This is the floor of a six-rotor crop sprayer's hub. It ties six arms to the undercarriage. Datum: hub centre, x along the skids, sizes in mm.
- Arms at 30° and every 60° on. Each lies in two clamps, 46 wide and 10 thick, at radii 78 and 124. M3 screws enter each clamp from below, 12 either side of the arm's line.
- Two leg bridges below: M4 at x ±93, y ±25 and ±66.
- Circuit board above, on M3 standoffs at radius 56, at 60°, 120°, 240° and 300°. Its two sockets, 13 × 26, hang through at x ±10.
- Six side walls facing 0° and every 60° on, each with two 3 mm pegs, 121.6 out and 30 to either side.
- 12 mm lead grommets at (47, ±81) and (−47, −81).
- Each rotor lifts 82 N at radius 702; the undercarriage pulls down 350 N.
- Wash water must run out.
- 60 a year.

The clamps stand only 46 mm apart, so a rotor's 82 N becomes 82 × 624 / 46 = 1.1 kN at the outer one. That force bends the plate round small screws, and I want a high yield there: 7075-T6 sheet, 2 mm thick. Everything is a flat outline with holes, so it is laser-cut, which needs no tooling for 60 a year.

The outline follows the arms. Six faces, 52 mm wide and 130 mm from the centre, just cover the outer clamps, and straight sides join them. Corners are rounded to 4 mm.

Screw holes are 3.4 mm for M3 and 4.5 mm for M4. The pegs also get 3.4 mm, since they only locate a light wall. The socket windows are 13.6 × 26.6 mm, 0.3 mm clear all round, which leaves a 6.4 mm web between them. Six 3 mm drains at radius 110 let water out near the side walls.

CAD program (build123d, mm):

```python
"""Lower plate."""

import math
from build123d import *

sin, cos, tan = (lambda degrees, f=f: f(math.radians(degrees)) for f in (math.sin, math.cos, math.tan))
CLEAR = {3: 3.4, 4: 4.5, 5: 5.5}  # clearance holes of metric screws
DRAIN_D = 3
SHEET = 2
ARM_ANGLES = [30 + 60 * k for k in range(6)]
HUB_R = 130
HUB_FACE = 52
HUB_CORNER = 4
HUB_SIDE = HUB_R * cos(30) + HUB_FACE / 2 * sin(30)
CLAMP_PITCH = 38
CLAMP_R = (78, 124)  # an arm's inner and outer clamp
PLATE_SCREW_PITCH = 24
BLOCK_T = 7
PEG_PITCH = 60
BLOCK_R = HUB_SIDE - 0.5 - BLOCK_T / 2
GROMMET_D = 12
SENSOR_WAY = (47, 81)
SIGNAL_WAY = (47, -81)
PUMP_WAY = (-47, -81)
LOWER_WAYS = [SENSOR_WAY, SIGNAL_WAY, PUMP_WAY]
HUB_DRAIN_R = 110
BOARD_HOLE_R = 56
BOARD_HOLE_ANGLES = (60, 120, 240, 300)
QS8 = (13, 26, 16)
MAIN_X, MAIN_PLAY = (10, -10), 0.6
LEG_X = 88
BRIDGE_T = 8
BRIDGE_SCREWS = (-66, -25, 25, 66)
SOCKET_W = 18
BRIDGE_ASIDE = (SOCKET_W - BRIDGE_T) / 2  # the leg bridges' screws lie so far outside the legs' axes


def turned(x, y, angle):
    return x * cos(angle) - y * sin(angle), x * sin(angle) + y * cos(angle)


SIDE_ANGLES = [a - 30 for a in ARM_ANGLES]
CLAMP_BOLTS, PLATE_SCREWS = ([(r, side * pitch / 2) for r in CLAMP_R for side in (-1, 1)] for pitch in (CLAMP_PITCH, PLATE_SCREW_PITCH))
BRIDGE_HOLES = [(side * (LEG_X + BRIDGE_ASIDE), y) for side in (-1, 1) for y in BRIDGE_SCREWS]
BOARD_HOLES = [turned(BOARD_HOLE_R, 0, a) for a in BOARD_HOLE_ANGLES]


def hub_outline():
    """The outline, and the holes of clamps and side walls."""
    with BuildSketch() as s:
        Polygon(*[turned(HUB_R, y, a) for a in ARM_ANGLES for y in (-HUB_FACE / 2, HUB_FACE / 2)], align=None)
        fillet(s.vertices(), HUB_CORNER)
        with Locations(*[turned(*at, a) for a in ARM_ANGLES for at in PLATE_SCREWS]):
            Circle(CLEAR[3] / 2, mode=Mode.SUBTRACT)
        with Locations(*[turned(BLOCK_R, y, a) for a in SIDE_ANGLES for y in (-PEG_PITCH / 2, PEG_PITCH / 2)]):
            Circle(CLEAR[3] / 2, mode=Mode.SUBTRACT)
    return s.sketch


with BuildPart() as p:
    with BuildSketch():
        add(hub_outline())
        for places, d in ((BRIDGE_HOLES, CLEAR[4]), (BOARD_HOLES, CLEAR[3]), (LOWER_WAYS, GROMMET_D)):
            with Locations(*places):
                Circle(d / 2, mode=Mode.SUBTRACT)
        with PolarLocations(HUB_DRAIN_R, 6):
            Circle(DRAIN_D / 2, mode=Mode.SUBTRACT)
        with Locations(*[(x, 0) for x in MAIN_X]):
            RectangleRounded(QS8[0] + MAIN_PLAY, QS8[1] + MAIN_PLAY, MAIN_PLAY, mode=Mode.SUBTRACT)
    extrude(amount=SHEET)

result = p.part
```
